A toy robot puppy's left hind leg is made in two halves; this is the half toward the body. It joins the leg to the rump and helps to hold a roller. Datum: x outward from the seam between the halves, y backwards from the hip's centre, z up from the floor, in mm.

- Rump: flat face at x −2.7, wall 4.2 thick, hip centre at z 38. Its opening is 7.3 (y) × 10.1 (z), flared by 0.3 a side at the face, with room behind for a hook 13 high. The rump is two shells that part at z 39. With the upper one off, the leg goes in sideways, drops 1.6 and is cemented.
- Outer half: cemented at x = 0, with 1.75 holes at y 0.5, z 11.5 and y 0.4, z 31. At the seam the thigh is 13 long and the paw 20.
- Roller cup: centred at x 0, y −2; body 10.8 across, flange 14 across with flats, from z 4.6 to 5.8.
- Load: 70 N on the paw at z 8, sideways or backwards.
- Yearly need: 100,000.

The load sits 30 mm below the hip, so the root takes 70 × 30 = 2,100 N mm. A tenon of 7.2 × 10 mm fills the rump's opening. With its core and rounded corners it has a section modulus of about 88 mm³, so a sideways load bends it with 24 MPa. A backward one twists it instead. Against that a solid bar of 7.2 × 10 mm has 0.227 × 10 × 7.2² = 118 mm³, of which the core and rounded corners leave about 106, so the shear is 2,100 / 106 = 20 MPa. On the paw's outer side, 12.5 mm from the root, it also bends the tenon with 70 × 12.5 / 66 mm³ = 13 MPa; together that counts as √(13² + 3 × 20²) = 37 MPa. ABS yields at 40 to 45 MPa, so it carries that with little to spare. It cements well and is injection moulded.

The tenon flares by 0.4 mm at its root. Behind the rump's wall it ends in a flange 13 mm high and 1.6 mm thick, which hooks above and below. That is an undercut, so the mould needs two slides there, one from the front and one from the back. A 6 × 3.2 mm slot cores it from the seam side, so the thick root doesn't sink.

Above z 28.5 the thigh is a 2.6 mm plate that backs the tenon. Below that the leg is a shell of 1.2 mm. Two 1.6 mm pins line up the outer half for cementing.

The paw has solid material round the cup, with a groove for the flange. Closing the halves traps it without a screw.

CAD program (CadQuery, mm):

```python
"""Left hind leg inner. Here the hip's centre is at y 48, so y is 48 more than in the brief; x and z are the same."""

import math
import cadquery as cq


class Lobe:
    """A rounded body about its fullest point. Each pair runs minus, plus; a power of 2 is an ellipse, and 3 is fuller."""

    def __init__(self, at, x, y, z, full=(2, 2), ends=(2, 2), lean=0):
        self.at = at
        self.x = x  # how far it reaches each way
        self.y = y
        self.z = z
        self.full = full  # power of its section
        self.ends = ends  # power of its profile
        self.lean = lean  # mm back for each mm up


class Seat:
    """Where a leg's tenon goes into the torso."""

    def __init__(self, y, z, depth):
        self.y = y
        self.z = z
        self.depth = depth  # of the wall that grips it


THIN = 1.2  # the leg's wall
DRAFT = 1
PLAY = 0.2  # across the roller cup's body
SEAM = 39  # height of the torso's seam
HIP = Seat(48, 38, 4.2)
LEG_X, PAD_X = 20.3, 17.6
TENON, TENON_R, TENON_WALL, TENON_ROOT = (7.2, 10), 2.5, 2, 0.4
TENON_EAR, TENON_FLANGE = 1.5, 1.6  # it hooks behind the shells, above and below
HIND_LEG = (
    Lobe((0, 48.4, 35.5), (5.5, 6.7), (6.5, 6.5), (11, 11.4), (2.2, 2.2), (2.7, 2.7)),
    Lobe((0, 49.2, 15), (7, 7), (7.4, 7.4), (6, 14.5), lean=0.21),
    Lobe((0, 46, 8), (9.8, 9.8), (9.7, 10.2), (5, 10.4), ends=(3.4, 2), lean=0.18),
)
THIGH_FLAT = 2.6
THIGH_PLATE_Z = 28.5  # above it the inner half is solid, and carries the tenon
LEG_PIN_Z, LEG_PIN = (11.5, 31), 1.6  # they line the halves up for cementing
ROLLER_Y = 46
CUP_D = 10.8
CUP_FLANGE_D, CUP_FLATS, CUP_FLANGE_Z = 14, 12.6, (4.6, 5.8)
RIGHT = (-1, 0, 0)
FAR = 100


def reach(turn, power):
    return (abs(math.cos(turn)) ** power + abs(math.sin(turn)) ** power) ** (-1 / power)


def loop(points):
    return cq.Wire.assembleEdges([cq.Edge.makeSpline(points, periodic=True, parameters=list(range(len(points) + 1)))])


def lobe(form, inset=0.0, rings=12, spokes=32):
    """The lobe as one smooth loft, or the one that lies an inset under its skin."""
    x, y, z = ([r - inset for r in pair] for pair in (form.x, form.y, form.z))
    sections = []
    for k in range(-rings, rings + 1):
        turn = k / rings * math.radians(88)
        rise, size = (reach(turn, form.ends[k > 0]) * f(turn) for f in (math.sin, math.cos))
        points = []
        for j in range(spokes):
            about = math.tau * (j / spokes + 1 / 8)
            c, s = math.cos(about), math.sin(about)
            r = size * reach(about, form.full[s > 0])
            u, v, w = r * c * x[c > 0], r * s * y[s > 0], rise * z[k > 0]
            points.append(cq.Vector(*form.at) + cq.Vector(u, v + form.lean * w, w))
        sections.append(loop(points))
    return cq.Solid.makeLoft(sections)


def oblong(seat, size, radius, x):
    """The outline of a rounded oblong about a leg's seat, at x; its sides lean in above and below the torso's seam, as the openings in the shells do for draft."""
    heights = (seat.z - size[1] / 2, SEAM, seat.z + size[1] / 2)
    outline = cq.Wire.makePolygon(
        [
            cq.Vector(x, seat.y + s * (size[0] / 2 - abs(z - SEAM) * math.tan(math.radians(DRAFT))), z)
            for s in (1, -1)
            for z in heights[::s]
        ],
        close=True,
    )
    return outline.fillet2D(radius, [corner for corner in outline.Vertices() if abs(corner.Z - SEAM) > 1])


def tenon(seat):
    """A left leg's tenon, flared at its root."""
    tip, root = PAD_X - seat.depth - 0.5 - LEG_X, -THIGH_FLAT
    neck = root - TENON_ROOT
    bar = cq.Solid.extrudeLinear(oblong(seat, TENON, TENON_R, tip), [], cq.Vector(neck - tip, 0, 0))
    wide = [size + 2 * TENON_ROOT for size in TENON]
    flare = cq.Solid.makeLoft(
        [oblong(seat, TENON, TENON_R, neck), oblong(seat, wide, TENON_R + TENON_ROOT, root)], True
    )
    return cq.Workplane(obj=bar).union(flare)


def leg_skin(lobes, inset=0.0):
    """Thigh, shin and paw; the thigh is flat toward the body."""
    beyond = cq.Workplane("YZ", origin=(inset - THIGH_FLAT, 0, 0)).rect(2 * FAR, 2 * FAR).extrude(-FAR)
    return (
        cq.Workplane(obj=lobe(lobes[0], inset))
        .cut(beyond)
        .union(cq.Workplane("XY").newObject([lobe(form, inset) for form in lobes[1:]]))
    )


def on_leg(lobes, z):
    """The point on a leg's middle line at the height z."""
    form = min(lobes, key=lambda f: abs(f.at[2] - z))
    return (0, round(form.at[1] + form.lean * (z - form.at[2]), 1), z)


def cup_pocket():
    """The groove in a hind paw for the flange of the roller cup."""
    low, high = CUP_FLANGE_Z
    flat, end = -(CUP_FLATS / 2 + 0.05), 0.5
    h = (high - low) / 2 + 0.02
    g = h + (end - flat) * math.tan(math.radians(0.6))
    return (
        cq.Workplane("XZ", origin=(0, ROLLER_Y, (low + high) / 2))
        .polyline([(flat, -h), (end, -g), (end, g), (flat, h)])
        .close()
        .extrude(CUP_FLANGE_D, both=True)
        .intersect(cq.Workplane("XY", origin=(0, ROLLER_Y, 0)).circle((CUP_FLANGE_D + 1.1) / 2).extrude(10))
    )


pins = [on_leg(HIND_LEG, z) for z in LEG_PIN_Z]

room = leg_skin(HIND_LEG, THIN)
for pin in pins:
    room = room.cut(
        cq.Workplane(
            obj=cq.Solid.makeCone(
                LEG_PIN / 2,
                LEG_PIN / 2 + 12 * math.tan(math.radians(0.6)),
                12,
                cq.Vector(*pin),
                cq.Vector(*RIGHT),
            )
        )
    )
room = room.cut(cq.Workplane("XY", origin=(0, 0, THIGH_PLATE_Z)).rect(2 * FAR, 2 * FAR).extrude(FAR))
room = room.cut(
    cq.Workplane("XZ", origin=(0, ROLLER_Y, 0))
    .polyline([(1, 0), (12, 0), (12, CUP_FLANGE_Z[1] + 1.5), (1, CUP_FLANGE_Z[1] + 1.1)])
    .close()
    .revolve(360, (0, 0), (0, 1))
)

# The inner half of the leg. The halves are cemented all round their seam.
half = (
    leg_skin(HIND_LEG)
    .cut(cq.Workplane("YZ").rect(2 * FAR, 2 * FAR).extrude(FAR))
    .cut(room)
    .cut(cup_pocket())
    .cut(cq.Workplane("XY", origin=(0, ROLLER_Y, 0)).circle((CUP_D + PLAY) / 2).extrude(CUP_FLANGE_Z[1] + 2))
)
for pin in pins:
    half = half.union(
        cq.Workplane("XY", origin=pin)
        .polyline([(0, 0), (0, LEG_PIN / 2), (2.1, LEG_PIN / 2), (2.5, LEG_PIN / 2 - 0.2), (2.5, 0)])
        .close()
        .revolve(360, (0, 0), (1, 0))
    )

# the tenon, its flange and its core
hook = PAD_X - HIP.depth - 0.1 - LEG_X
flange = cq.Solid.extrudeLinear(
    oblong(HIP, (TENON[0], TENON[1] + 2 * TENON_EAR), TENON_R, hook - TENON_FLANGE),
    [],
    cq.Vector(TENON_FLANGE, 0, 0),
)
core = (
    cq.Workplane(cq.Plane(origin=(0, HIP.y, HIP.z), xDir=(0, 0, 1), normal=RIGHT))
    .slot2D(TENON[1] - 2 * TENON_WALL, TENON[0] - 2 * TENON_WALL)
    .extrude(-hook, taper=DRAFT)
)

result = half.union(tenon(HIP)).union(flange).cut(core)
```
